We need the front and outer side of the heater's box, closing it after duct and insulation are in place.

Datum: the box's middle at the floor's underside; x away from the hopper, y to the rear.
- Floor: 6.35 mm steel, reaching to x = 79.8 and y = -98.8 mm.
- Back shell: covers the other two sides, its outside at x = -81 and y = 100 mm; its edges end level with the floor's.
- Deck: underside at z = 462 mm, 2.28 mm thick. Tabs 20 mm wide project 1.21 mm past the floor's outline, at x = 0 and ±50 on the front and y = 0 and ±54 on the side.
- Cap: its inside top is at z = 503.8 mm; 4.2 mm tapping screws enter the front at x = ±63, z = 497.5 mm.
- Control cabinet: 7 kg, its centre 60 mm in front, on two steel rails at z = 55 and 305 mm.

Insulation 23 to 24 mm thick keeps the heat off, but the wall gets warm. Indoors; 800 a year.

Two walls that go on last are best made as one piece with one bend: it saves a corner seam and can be pushed on from outside. I laser-cut and fold it from 1.21 mm DC01, which welds to floor, deck and back shell and takes paint.

The walls are 162 and 200 mm wide and cover the back shell's edges, so both upright seams lie at outside corners within reach of the torch. The height is 502.6 mm, 1.2 mm short of the cap's inside.

Six slots take the deck's tabs. They are 23 mm wide for 20 mm tabs. The two walls have tabs in different directions, so the jacket has to come on diagonally, and 1.5 mm of play at each end of a slot allows that for tabs 1.21 mm long.

The cabinet pulls on the upper rail with 7 × 9.81 × 60/250 = 16 N, which the thin sheet bears easily. Two 3.3 mm holes in the front let the cap's tapping screws cut their own thread.

The part in OpenSCAD (millimetres):

```openscad
// Heater jacket. The front and the outer side of the box.

$fn = 96;
eps = 0.01;

G18 = 1.21;
G16 = 1.52;
G13 = 2.28;
TAPPING_PILOT = 3.3;
HEATER_W = 162;
HEATER_D = 200;
HEATER_Z = 556;
HEATER_TOP = 1061;
HEATER_H = HEATER_TOP - 2 * G18 - HEATER_Z;
CAP_SCREWS = 126;
CAP_SCREW_DROP = 7.5;
DECK_Z = 1018;
DECK_TAB = 20;
DECK_TAB_PITCH = [50, 54];

BOX_Y = HEATER_D / 2;
CAP_PILOTS = [for (s = [-1, 1]) [s * CAP_SCREWS / 2, HEATER_TOP - HEATER_Z - CAP_SCREW_DROP]];

function arc(centre, r, start, end, steps = $fn / 4) =
    [for (i = [0:steps])
        let (a = start + (end - start) * i / steps)
        centre + r * [cos(a), sin(a)]];

// The section of sheet t thick along the front and the outer side, with inside radius r.
module folded(t, r) {
    x = HEATER_W / 2;
    bend = [x - t - r, -BOX_Y + t + r];
    polygon(concat(
        [[-x, -BOX_Y]],
        arc(bend, r + t, -90, 0),
        [[x, BOX_Y], [x - t, BOX_Y]],
        arc(bend, r, 0, -90),
        [[-x, -BOX_Y + t]]
    ));
}

// Three strips each way through the box: the deck's tabs, or with play the slots in which they are welded.
module deck_tabs(play = 0) {
    for (k = [-1, 0, 1]) {
        translate([k * DECK_TAB_PITCH[0], 0])
            square([DECK_TAB + 2 * play, HEATER_D + 2 * eps], center = true);
        translate([0, k * DECK_TAB_PITCH[1]])
            square([HEATER_W + 2 * eps, DECK_TAB + 2 * play], center = true);
    }
}

difference() {
    linear_extrude(HEATER_H)
        folded(G18, G18);

    for (p = CAP_PILOTS)
        translate([p[0], -BOX_Y - eps, p[1]])
            rotate([-90, 0, 0])
                cylinder(d = TAPPING_PILOT, h = BOX_Y + eps);

    translate([0, 0, DECK_Z - HEATER_Z - 0.1])
        linear_extrude(G13 + 0.1)
            deck_tabs(G16);
}
```
